Two identical jaws clamp a welding torch to a robot's bracket, one on each side of it. That makes 2,000 a year.

The bracket offers a flat steel face with two M6 threads, 54 mm apart. The torch's axis lies 26.5 mm above that face, halfway between the threads and square to the line through them. Its body is 42 mm in diameter over a straight length of 50 mm. M6 × 65 screws go through both jaws into the bracket.

The torch weighs 1.2 kg, and its hose tugs at it as the robot moves. It must not turn or slide, since the wire's tip is the robot's reference point, but fitters should be able to turn it when the screws are slackened. A sprung mount gives way in a collision. Spatter and warmth are normal here.

To grip, the jaws must close on the torch before they meet each other. Each is 26 mm high with its half-round seat centred at 26.5, so a 1 mm gap stays between the two. The screws' whole force then goes into the torch.

The seat is milled to the body's 42 mm and runs the jaw's full 30 mm, within the torch's 50 mm straight part. It leaves 5.5 mm of metal at its bottom. The block is 66 mm wide, which puts 2.7 mm of wall on either side of the 6.6 mm screw holes.

With one seat and two through holes, the same piece serves above and below when turned over. I cut it from 6061 flat bar: it is light at the end of the arm, and needs no tooling at this volume. Anodising protects it.

CAD program (CadQuery, mm):

```python
"""Torch jaw."""

import cadquery as cq

CLEAR = {3: 3.4, 4: 4.5, 5: 5.5, 6: 6.6, 8: 9, 10: 11, 12: 13.5, 16: 17.5, 24: 26}

TORCH_D = 42
JAW_HEIGHT = 26
JAW_GAP = 0.5
JAW_WIDTH, JAW_LENGTH = 66, 30
JAW_HOLES = [(-27, 0), (27, 0)]

torch_seat = (
    cq.Workplane("XZ", origin=(0, 0, JAW_HEIGHT + JAW_GAP))
    .circle(TORCH_D / 2)
    .extrude(JAW_LENGTH, both=True)
)

jaw = (
    cq.Workplane("XY")
    .box(JAW_WIDTH, JAW_LENGTH, JAW_HEIGHT, centered=(True, True, False))
    .faces(">Z")
    .workplane()
    .pushPoints(JAW_HOLES)
    .hole(CLEAR[6])
    .cut(torch_seat)
)

result = jaw
```
